Couple a generator's rotor to the crankshaft of a small petrol engine. Datum: the thick end of the crank's taper, measuring outward.

The taper is 1:10, 17 mm at the datum, and ends at 26 mm. Beyond it is an M10 x 1.25 thread with a flanged nut. The rotor is an aluminium disc, 6 mm thick with a 22 mm bore. Its inner face belongs at 21 mm, and six M5 screws on a 34 mm circle hold it, reaching 8 mm past that face. The stator's carrier leaves a 95 mm bore around all this.

The generator also starts the engine: 12 N m at peak, up to 7,500 rpm, with the pulses of the engine's two cylinders, 45 mm bore by 39 mm stroke, which fire together. The rotor must run true. Hot, dusty air. 120 a year.

A taper centres without play and needs no key. At 12 N m and a mean radius of 7.8 mm, with a friction of 0.12, the nut has to press with about 2.2 kN. The engine's pulses ask for more, because the rotor is its flywheel: by my estimate two 45 mm pistons at 25 bar, on a lever of 11 mm, give about 90 N m, and that takes about 16 kN. The M10 nut, tightened to 45 N m, presses with about 22 kN.

I choose 42CrMo4, so that the bore keeps its size under the wedging and the M5 threads stand repeated fitting. It is turned, with bore, face and spigot kept true to each other, and blackened against rust.

The bore runs for 27 mm. That is 1 mm longer than the crank's taper, so the nut pulls on the hub and not on the shaft's step. The barrel is 28 mm outside. A 46 mm flange, 8 mm thick, gives the six screws thread over their full reach; at 12 N m each takes about 120 N, and in the engine's pulses about 900 N. They are of class 10.9 and tightened to 8 N m: each then clamps with about 9.5 kN, which holds 1.1 kN by friction. A 21.96 mm spigot, 6 mm high, centres the rotor's disc.

The model, in CadQuery:

```python
"""Generator hub. z runs outward along the crank; the thick end of the taper, the brief's datum, lies at z = 22."""

from math import cos, radians, sin
import cadquery as cq

CARRIER_Y = -66
GENERATOR_Y = -115
ROTOR_BOLTS = [(17 * cos(radians(a)), 17 * sin(radians(a))) for a in range(-10, 350, 60)]

FACE_Z = CARRIER_Y - GENERATOR_Y
GENERATOR_HUB = [(8.5, 22), (14, 22), (14, FACE_Z - 14), (22.5, FACE_Z - 14), (23, FACE_Z - 13.5), (23, FACE_Z - 6), (10.98, FACE_Z - 6), (10.98, FACE_Z - 0.5), (10.5, FACE_Z), (7.15, FACE_Z)]  # taper 1:10

hub = cq.Workplane("XZ").polyline(GENERATOR_HUB).close().revolve(360, (0, 0, 0), (0, 1, 0))
bolt_holes = cq.Workplane("XY", origin=(0, 0, FACE_Z - 6)).pushPoints(ROTOR_BOLTS).circle(5 / 2).extrude(-8)

result = hub.cut(bolt_holes)
```
